Each door of our outdoor kiosk needs an arm that stops it at 135 degrees and holds it open in wind. We need 1440 a year.

Measured from the hinge axis with the door shut, the arm turns on a rivet 215 mm along and 92 mm behind. A 12 mm pin, welded into its other end, runs in a slotted rail on the door, 70 mm behind the axis. It stands 584 mm along with the door shut and 153 mm at 135 degrees.

Heights from the sill: the rivet's shoulder, 16 mm thick, ends at 7.35 under a 22 mm head; the rail, 3 mm sheet, starts at 11. With the door open, the pin hangs beyond the sill's flat top, which ends 48 mm from the rivet, and must sink 3 mm into a catch.

A push on the widest door loads the arm with 1.9 kN.

With the door shut, rivet and pin are √(369² + 22²) = 370 mm apart, and that fixes the centres. The arm is a flat S355 bar with round ends, 30 wide and 6.35 thick, laser cut from plate and zinc plated once its pin is welded in.

Once the pin has sunk 3 mm, the rail pulls 11.8 mm above the arm's middle and bends it. Beside the 12.1 mm pin hole this gives 1900 x 11.8 / 120 + 1900 / 114 = 204 MPa. At the full 5.5 mm the lever is 14.3 mm and the stress 243 MPa, 8 over the yield of S235. So the bar is S355, which yields at 355; the hold is still to be tested.

The thickness leaves 1 mm of play under the rivet's head. Riding on the rail, the pin holds the arm 0.5 mm above the sill. At the catch the arm can tilt over the sill's edge, which it crosses aslant. Measured square to that edge, the head's far rim is 43.6 mm away and the pin 217, so the pin sinks 0.5 + 1 x 217 / 43.6 = 5.5 mm, enough for the catch. A bar that filled the shoulder's height would hold the pin up.

The rivet hole is 16.3 mm, so the arm turns freely.

The part in CadQuery (millimetres):

```python
"""Stay arm. The origin is the rivet's centre on the arm's underside; the pin lies toward +x."""

import cadquery as cq

BAR_T = 6.35  # S355 plate; S235 would yield at the catch
STAY_L = 370
STAY_W = 30
STAY_PIN_D = 12
STAY_SHOULDER = (16, BAR_T + 1)

result = (
    cq.Workplane("XY")
    .center(STAY_L / 2, 0)
    .slot2D(STAY_L + STAY_W, STAY_W)
    .extrude(BAR_T)
    .cut(cq.Workplane("XY").circle((STAY_SHOULDER[0] + 0.3) / 2).extrude(BAR_T))
    .cut(cq.Workplane("XY").center(STAY_L, 0).circle((STAY_PIN_D + 0.1) / 2).extrude(BAR_T))
)
```
